- Outer plate of a sprung rocker that carries one drive wheel of an 86 kg robot. 2,000 a year.
- Datum: wheel axle; x forward, z up.
- Axle: 20 mm shank with upright flats 17 apart, clamped through the plate by an M16 nut.
- Pivot at (100, 55): a 12 mm pin in a bush of 14 mm outside. A 22 mm steel tube joins the plate there to an inner plate.
- Brake, 104 mm across, on the outer face: four M4 at (±32, ±32).
- Two springs stand above x 40 and 160, on washers of 17 × 30 × 3 whose tops lie at z 51. Each presses with 24 to 242 N.
- Rubber buffers hang inside the springs, with their faces at z 64, and must end the swing at 5.5 degrees each way.
- Worst tyre load: 350 N, 50 mm outboard of the plate. Wet floors.

One plate has to hold the axle, brake, pivot and both springs in line, so I cut it from 10 mm S355, which welds well to the tube. After welding, the pivot hole is reamed in line with the inner plate's, and the rocker is zinc plated.

Between axle and pivot the plate is narrowest, about 26 mm, from the rear spring's seat to the lower edge. There 350 N × 66 mm gives about 21 MPa, and the tyre's 50 mm offset adds up to 40 MPa. Both are small for this steel, so the wheel stays upright. Under the front spring's seat the plate is only 12 mm deep, but even four times that spring's 242 N, to allow for the buffer, gives about 65 MPa there at a lever of 17 mm, which is small too.

The axle's hole copies its flats with 0.1 mm of play on each side, so the plate itself takes the motor's torque.

The spring seats lie at z 48. From each rises a peg 12 mm wide, whose 15.6 mm diagonal passes the washer. It centres the washer and ends 6.4 mm below the buffer. Its far corner, 66 mm from the pivot, rises by 66 × tan 5.5° = 6.4 mm, so one feature serves as spring guide and stop.

The part in build123d (millimetres):

```python
"""Arm cheek. The outer plate of a rocker. Each of its pegs centres a spring, and meets a rubber buffer at the end of the swing.
Drawn flat about the wheel axle: x is forward, y is up (the brief's z), and z runs through the thickness."""

import math
from build123d import *

CHASSIS_Z = 96
CHASSIS_SHEET = 8
LOWER_POST_LENGTH = 60
CHASSIS_TOP = CHASSIS_Z + CHASSIS_SHEET
MID_Z = CHASSIS_TOP + LOWER_POST_LENGTH
SIDES = (1, -1)  # left, right


def corners(x, y, middle=(0, 0)):
    return [(middle[0] + i * x, middle[1] + j * y) for j in SIDES for i in SIDES]


TYRE_D = 170
AXLE_Z = TYRE_D / 2
SHANK_D = 20
SHANK_FLATS = 17
BRAKE_SCREWS = corners(32, 32)
ARM_SHEET = 10
ARM_HUB = 15
PIVOT, ARM_SWING = (100, 55), 5.5  # from the axle; the foot of an 8 degree ramp asks 5 degrees, a 15 mm step 3
SPRING_FITTED = 28
SPRING_LEVER = 60
SPRING_SEAT, SPRING_PEG = (17, 30, 3), 12  # an ISO 7089 washer M16, and the width of the cheek's peg that passes through it
BUFFER_LENGTH = 15
BUSH_D = 14
CLEAR = {3: 3.4, 4: 4.5, 5: 5.5, 6: 6.6, 8: 9}
ADD, CUT, KEEP = Mode.ADD, Mode.SUBTRACT, Mode.INTERSECT
BELOW = (Align.CENTER, Align.CENTER, Align.MIN)


def tan(degrees):
    return math.tan(math.radians(degrees))


def outline(points, plane=Plane.XY):
    """A polygon; a third number rounds that corner."""
    area = sum(a[0] * b[1] - a[1] * b[0] for a, b in zip(points, points[1:] + points[:1]))
    with BuildSketch() as sketch:
        Polygon(*[p[:2] for p in (points if area > 0 else points[::-1])], align=None)
        for x, y, radius in (p for p in points if len(p) == 3):
            fillet(sketch.vertices().sort_by_distance((x, y, 0))[0], radius)
    return plane * sketch.sketch


def oblong(x0, x1, y0, y1, radius=0, plane=Plane.XY):
    return outline([(*p, radius) if radius else p for p in ((x0, y0), (x1, y0), (x1, y1), (x0, y1))], plane)


def level(z):
    return Plane.XY.offset(z)


def block(x0, x1, y0, y1, z0, z1, radius=0, mode=ADD):
    extrude(oblong(x0, x1, y0, y1, radius, level(z0)), z1 - z0, mode=mode)


def pegs(places, z0, z1, d0, d1=None, mode=ADD, plane=Plane.XY):
    """Round bosses or holes from z0 (diameter d0) to z1 (diameter d1)."""
    (low, d_low), (high, d_high) = sorted([(z0, d0), (z1, d1 or d0)])
    with Locations(*[plane * Pos(x, y, low) for x, y in places]):
        if d_low == d_high:
            Cylinder(d0 / 2, high - low, align=BELOW, mode=mode)
        else:
            Cone(d_low / 2, d_high / 2, high - low, align=BELOW, mode=mode)


def holes(places, z0, z1, d0, d1=None, plane=Plane.XY):
    pegs(places, z0, z1, d0, d1, CUT, plane)


SPRING_Z = MID_Z - SPRING_FITTED

(x, z), reach, seat, half = PIVOT, BRAKE_SCREWS[0][0] + 9, SPRING_Z - SPRING_SEAT[2] - AXLE_Z, SPRING_PEG / 2
near, far = SPRING_LEVER - SPRING_SEAT[1] / 2 - 2, SPRING_LEVER + SPRING_SEAT[1] / 2
peg_top = MID_Z - BUFFER_LENGTH - AXLE_Z - (SPRING_LEVER + half) * tan(ARM_SWING)
side = [(-reach, -reach, 9), (reach + 4, -reach, 20), (x - 24, z - 22, 8), (x + far, seat - 11, 4), (x + far, seat), (x + near, seat, 3), (x + 14, z + ARM_HUB, 20),
        (x - 28, z + ARM_HUB, 12), (x - near, seat, 3), (-reach, seat, 9)]
with BuildPart() as cheek:
    extrude(outline(side), ARM_SHEET)
    for middle in (x - SPRING_LEVER, x + SPRING_LEVER):
        block(middle - half, middle + half, seat - 2, peg_top, 0, ARM_SHEET, 1)
    with BuildSketch():  # takes the axle by its flats
        Circle(SHANK_D / 2 + 0.1)
        Rectangle(SHANK_FLATS + 0.2, SHANK_D + 1, mode=KEEP)
    extrude(amount=ARM_SHEET, mode=CUT)
    holes([PIVOT], 0, ARM_SHEET, BUSH_D)
    holes(BRAKE_SCREWS, 0, ARM_SHEET, CLEAR[4])

result = cheek.part
```
